A barbecue's lid is a curved skin closed by two end pieces, and this is the left one. Millimetres from the pivot axis: y forward, z up; x outward from the lid's middle.

- Lid profile: front y 309, rear y −25, underside z −22. The roof runs through y 309, z 39; y 145, z 122; and y −25, z 113, with a 500 mm radius at the middle corner.
- The 0.8 mm skin is spot-welded inside its edge.
- It turns on an 8 mm shoulder, free between x 298.1 and 314.1. The firebox's upstand is at x 296.5.
- The firebox rim is at z −29. Shut, the lid rests on a bumper at x 307, y 282, z −22.
- At 95 degrees its rear lands on a rivet head 2.4 mm high, at x 304.5, y −17, with about 400 N. A 2 mm angle will be welded inside to back that spot.
- Hot, outdoors; 20,000 a year.

The skin needs an edge to be welded to, all round a curved profile, so I draw a shallow pan from 0.8 mm DC01: blanked, drawn, trimmed and pierced. Its rim is 15 mm deep, from x 313.5 in to 298.5, which clears the upstand by 2 mm. The same rim lands on the bumper and on the rivet.

The lower rear corner decides whether the lid opens. Left sharp, it would be 33 mm from the pivot and strike the rim, which is 29 mm below. With a 22 mm radius it reaches only 25 mm and also passes the rivet head.

The large flat face would drum, so I press a panel 2.4 mm into it, 19 mm inside the edge, with 45 degree walls that draw easily. The 8.4 mm pivot hole stays on the flat border.

Heat-resistant paint goes on after the lid is welded.

CAD program (FreeCAD, mm):

```python
"""Left lid cap. Origin: on the pivot axis, at the cap's outer face; x runs inward, toward the lid's middle."""

from math import radians, tan
import FreeCAD as App
import Part
from FreeCAD import Vector

SHEET = 0.8
PIVOT_HOLE = 8.4
CAP_DEPTH = 15
CAP_EDGE_R = 4
LID_REAR = -25
LID_FRONT = 309
LID_BOTTOM = -22
LID_ROOF = [(LID_FRONT, 39), (145, 122), (LID_REAR, 113)]
ROOF_RS, NOSE_R, HEEL_R = (30, 500, 35), 5, 22
EMBOSS_INSET, EMBOSS_DEPTH, EMBOSS_RS = 19, 2.4, (10, 22, 420, 20, 32)


def lid_outline(x, inset, radii):
    """The lid's side outline at x, less inset all round, with its corners rounded."""
    way = [(LID_FRONT, LID_BOTTOM), *LID_ROOF, (LID_REAR, LID_BOTTOM)]
    path = [Vector(x, y, z) for y, z in way]
    ways = [(b - a).normalize() for a, b in zip(path, path[1:] + path[:1])]
    arcs = []
    for p, a, b, r in zip(path, ways[-1:] + ways[:-1], ways, radii):
        m, n = Vector(0, -a.z, a.y), Vector(0, -b.z, b.y)
        inward = (m + n) * (1 / (1 + m.dot(n)))
        corner = p + inward * inset
        reach = r * tan(a.getAngle(b) / 2)
        middle = corner + inward * (r - r / inward.Length)
        arcs.append((corner - a * reach, middle, corner + b * reach))

    start = arcs[-1][2]
    edges = []
    for begin, middle, end in arcs:
        edges.append(Part.LineSegment(start, begin).toShape())
        edges.append(Part.Arc(begin, middle, end).toShape())
        start = end
    return Part.Wire(edges)


def face_at(solid, x):
    """The flat face of the solid that lies square to the x axis at x."""
    return next(f for f in solid.Faces if all(abs(v.X - x) < 1e-5 for v in f.Vertexes))


def cap_form(inset):
    """The lid end cap as a solid, from its outer face at x = 0, less inset all round."""
    outline = lid_outline(inset, inset, [r - inset for r in (NOSE_R, *ROOF_RS, HEEL_R)])
    form = Part.Face(outline).extrude(Vector(CAP_DEPTH - inset, 0, 0))
    form = form.makeFillet(CAP_EDGE_R - inset, face_at(form, inset).Edges)

    sections = []
    for deep in (0, EMBOSS_DEPTH):
        slide = deep - inset * tan(radians(45 / 2))  # the emboss wall slopes at 45 degrees
        section = lid_outline(inset + deep, EMBOSS_INSET + slide, [r - slide for r in EMBOSS_RS])
        sections.append(section)
    form = form.cut(Part.makeLoft(sections, True, True))

    form = form.makeFillet(2 * SHEET + inset, face_at(form, inset + EMBOSS_DEPTH).Edges)
    border = face_at(form, inset)
    rim = min(border.Wires, key=lambda wire: wire.Length)
    return form.makeFillet(3 * SHEET - inset, rim.Edges)


cap = cap_form(0).cut(cap_form(SHEET))
cap = cap.cut(Part.makeCylinder(PIVOT_HOLE / 2, CAP_DEPTH, Vector(0, 0, 0), Vector(1, 0, 0)))

result = cap
Part.show(result)
```
